The deck of a small seabed crawler needs cross pieces that tie its two side rails together, 360 mm apart inside, and carry what is screwed to the deck. The side rails are 20 mm square tube, and the cross piece lies flush with them. Measured from its middle, one upright face needs M4 threads at ±70, ±139 and ±171 mm for covers and brackets. The top needs M4 threads at ±109 mm for float blocks and M6 threads at −4.5 and 28.5 mm for a tether clamp. The clamp pulls sideways with up to 250 N. The piece lives in seawater and mustn't stay full of air. Eight are needed a year, and any of them should fit any of the four places.

The side rails set a 20 mm height, so I use the same 20 x 20 x 2 tube in 6063-T6, sawn to 360 mm and welded in. A 2 mm wall is too thin to tap, so every thread is a blind rivet nut: 6 mm holes for M4, 9 mm for M6.

The tether's pull is the load that counts. Taken as a simply supported beam, 250 × 360/4 = 22.5 Nm. The section is weakest near the middle, where the holes leave about 630 mm³, so the stress is 36 MPa. That is low even for metal softened by welding.

Once its ends are welded shut the tube would hold air, so a 5.5 mm hole in the middle of the upright face lets it flood. A little air can stay above the hole, and some water below it until the rail is tipped. All four rails get the full set of holes. Only the rail with the tether clamp uses every hole, but there is one drilling pattern and no wrong rail to weld in.

CAD program (CadQuery, mm):

```python
"""Cross rail. Its -y wall takes the rivet nuts of covers and brackets, its top those of the floats and the tether clamp."""

import cadquery as cq

CLEAR = {3: 3.4, 4: 4.5, 5: 5.5, 6: 6.6}
HALF_W = 200
RAIL, RAIL_WALL = 20, 2
STRINGER_X = 109
BRACKET_X = 155
BRACKET_EARS = 32
HOOD_SCREW_X = 70
RAIL_THREADS = (HOOD_SCREW_X, BRACKET_X - BRACKET_EARS / 2, BRACKET_X + BRACKET_EARS / 2)
RIVET_D = 6
TETHER_X = 12
CLAMP_SCREWS = 33
CLAMP_NUT_D = 9
SIGNS = (-1, 1)


rail = (
    cq.Workplane("YZ")
    .rect(RAIL, RAIL)
    .rect(RAIL - 2 * RAIL_WALL, RAIL - 2 * RAIL_WALL)
    .extrude(HALF_W - RAIL, both=True)
)
rail = (
    rail.faces("<Y")
    .workplane(origin=(0, 0, 0))
    .pushPoints([(s * x, 0) for s in SIGNS for x in RAIL_THREADS])
    .hole(RIVET_D, 2 * RAIL_WALL)
    .pushPoints([(0, 0)])
    .hole(CLEAR[5], 2 * RAIL_WALL)
)
rail = (
    rail.faces(">Z")
    .workplane(origin=(0, 0, 0))
    .pushPoints([(TETHER_X + s * CLAMP_SCREWS / 2, 0) for s in SIGNS])
    .hole(CLAMP_NUT_D, 2 * RAIL_WALL)
    .pushPoints([(s * STRINGER_X, 0) for s in SIGNS])
    .hole(RIVET_D, 2 * RAIL_WALL)
)

result = rail
```
